At part load, a pulsed solenoid valve sends hot refrigerant gas straight to our chiller's evaporator. Your pipe joins the two. The valve's seat is 1.6 mm and should remain the narrowest point. Design for R134a at 25 bar and about 80 °C.

Take the valve's outlet mouth as origin, in mm: x right, y back, z up. It faces up, with a socket of 6.45 bore, 7 deep. The evaporator's inlet fitting has its mouth at (30.5, 64, 89), facing left, 6.5 bore and 5.5 deep. Both joints are brazed. Valve and tank stand on the same shelf, so the ends don't move against each other.

The cabinet's side is at x -12.8. The tank's foam begins at x 8 and y 18, and reaches up to z 75. A 2 mm capillary rises at x 0, y 90 and crosses above at z 109. We build 1,500 chillers a year with one pipe each.

Since neither end moves, this pipe needs no loop and can take a short way: straight up from the valve, back, then right into the fitting. That is 185 mm of tube with two bends.

It climbs 9.6 mm from the cabinet's side and in front of the tank's foam, whose corner it passes at 16.5 mm. It turns right only above the foam, which it clears by 10.8 mm.

Copper tube of 6.35 × 0.75 mm fits both sockets and brazes well. Its 4.85 mm bore has nine times the area of the valve's seat, so the valve alone sets the flow. At 25 bar the wall carries 2.5 × 4.85 / 1.5 = 8 MPa.

The bends are made on a CNC bender at 12.7 mm, two diameters. The ends stay straight, so that they slide 7 mm into the valve and 5.5 mm into the fitting.

The model, in build123d:

```python
"""Bypass line, in the chiller's coordinates: the valve's outlet mouth is at (-126, 172, 345)."""

from math import radians, tan
from build123d import *

CUT = Mode.SUBTRACT
LINE = 6.35
WALL = 0.75
TUBE_PITCH = 25.4
SPIGOT = 7
LINE_X = -126
LINE_R = TUBE_PITCH / 2
COIL_X = -18
COIL_R = 70
INNER_R = 48
TAIL_Y = 236
TAIL_TOP = 428
TEE_AT = Vector(LINE_X, 172, 225)
BYPASS_TOP = 345
REDUCER_SIDE = (6.5, 2, 6)
TAILS = [Vector(x, TAIL_Y, TAIL_TOP) for x in (COIL_X - COIL_R, COIL_X + INNER_R)]
BYPASS_END = TAILS[0] + (-REDUCER_SIDE[1], 0, REDUCER_SIDE[2])
BYPASS_RUN = [(LINE_X, TEE_AT.Y, BYPASS_TOP - SPIGOT), (LINE_X, TEE_AT.Y, BYPASS_END.Z), (LINE_X, TAIL_Y, BYPASS_END.Z), BYPASS_END]
run = BYPASS_RUN
d = LINE
wall = WALL
radius = LINE_R

run = [Vector(p) for p in run]
with BuildPart() as part:
    with BuildLine():
        end = run[0]
        for before, corner, after in zip(run, run[1:], run[2:]):
            into, out = (corner - before).normalized(), (after - corner).normalized()
            setback = radius * tan(radians(into.get_angle(out)) / 2)
            if (corner - into * setback - end).length > 0.01:
                Line(end, corner - into * setback)
            end = corner + out * setback
            TangentArc(corner - into * setback, end, tangent=into)
        Line(end, run[-1])
    with BuildSketch(Plane(run[0], z_dir=run[1] - run[0])):
        Circle(d / 2)
        Circle(d / 2 - wall, mode=CUT)
    sweep()

result = part.part
```
